Each leg of a small clockwork walker hangs from a flat steel bar that swings on a 2 mm pin. Please design the bearing between bar and pin.

Measure along the pin from the outer face of the motor's side plate. The bar's inner face is at 2.2 mm; the bar is 0.8 mm thick and has a 3.17 mm hole. The pin's head, or its clip, stops everything at 6.25 mm. The pin lies in 2.1 mm holes in the motor's two side plates, which measure 20.4 mm over their outer faces. It is free to slide in them, and carries the other leg in the same way at its other end. The leg's sheet skin moves with the bar, and its top edge is 2.4 mm below the pin's axis.

The leg swings 6.2° each way, one to two times a second, with up to 4 N on the bearing. The foot is 52 mm below the pin. It must not wander sideways by more than 1 mm, because the other foot is close by. A drop of oil at assembly is all it gets. We need 60,000 a year.

Sideways wander decides the length. With 0.1 mm of play on the pin, the 0.8 mm bar alone could tilt 0.1/0.8, or 7°, and the foot would move over 6 mm. A bush 6 mm long brings that to 0.1/6 x 52 = 0.9 mm. It also leaves 0.25 mm of end play in the 6.25 mm available.

That is not yet all the wander. The end play lets the leg slide 0.13 mm either way from its middle place. Outward it can go 0.25 mm further, to 0.38 mm, because the pin slides along until the other leg's end play is used up. The pin can also tilt in the side plates, which adds 0.1/20.4 x 52 = 0.25 mm. With 0.1 mm of play in the bush too, the foot could move 0.87 + 0.38 + 0.25 = 1.5 mm outward, and miss the 1 mm limit by 0.5 mm. So the bore is 2.03 mm, sized once the bush is in the bar, because the press fit squeezes it. The bush's own tilt then moves the foot 0.03/6 x 52 = 0.26 mm, and all together 0.26 + 0.38 + 0.25 = 0.89 mm.

It is headed from steel wire, cupped from both ends and pierced, which suits a short tube at 60,000 a year. The bore is pierced at 1.95 mm, and reamed in the bar to the 2.03 mm drawn.

The body is 4 mm across, so it passes 0.4 mm above the leg's skin. It ends in a shoulder that sets the bar's position. Beyond this, a 3.2 mm seat presses into the 3.17 mm hole. The rest tapers to 3 mm, so the bush finds the hole and slides through before it grips.

The model, in FreeCAD:

```python
"""Hip bush. Pressed into the leg bar up to its shoulder; its length keeps the leg from rocking sideways.

Z runs outward along the pin from the middle of the walker; the outer face of the motor's side plate is at Z = 10.2.
"""

import FreeCAD as App
import Part
from FreeCAD import Vector

PLATE, BAR = 0.5, 0.8  # thickness of the motor's side plates, and of the leg bar
BUSH_PLAY, END_PLAY = 0.03, 0.3  # of the hip pin in its bush, and of a shaft between its plates
LEG_X = 12.8
CARRIER_GAP = 5.2
BAR_FACE = LEG_X - BAR / 2
HIP_PIN_D = 2
BUSH_D = 4
BUSH_SEAT = 3.2
BUSH_LENGTH = 6
FRAME_X = LEG_X - CARRIER_GAP / 2 - PLATE  # inner face of the side plate, which lines up with the wall of a channel in the foot, CARRIER_GAP wide inside
FRAME_OUT = FRAME_X + PLATE


def bush_outside(body, seat, begin, shoulder, end):
    """A body, a seat for the leg bar, and a tapered nose."""
    return [(body / 2, begin), (body / 2, shoulder), (seat / 2, shoulder), (seat / 2, shoulder + BAR + 0.2), (seat / 2 - 0.1, end)]


BUSH_BEGIN = FRAME_OUT + END_PLAY / 2
BUSH_END = BUSH_BEGIN + BUSH_LENGTH
BUSH_OUTSIDE = bush_outside(BUSH_D, BUSH_SEAT, BUSH_BEGIN, BAR_FACE, BUSH_END)
BUSH_BORE = HIP_PIN_D + BUSH_PLAY  # as reamed once the bush is in the leg bar
profile = [(BUSH_BORE / 2, BUSH_BEGIN), *BUSH_OUTSIDE, (BUSH_BORE / 2, BUSH_END)]

points = [Vector(x, 0, z) for x, z in profile]
face = Part.Face(Part.makePolygon(points + [points[0]]))

result = face.revolve(Vector(0, 0, 0), Vector(0, 0, 1), 360)
Part.show(result)
```
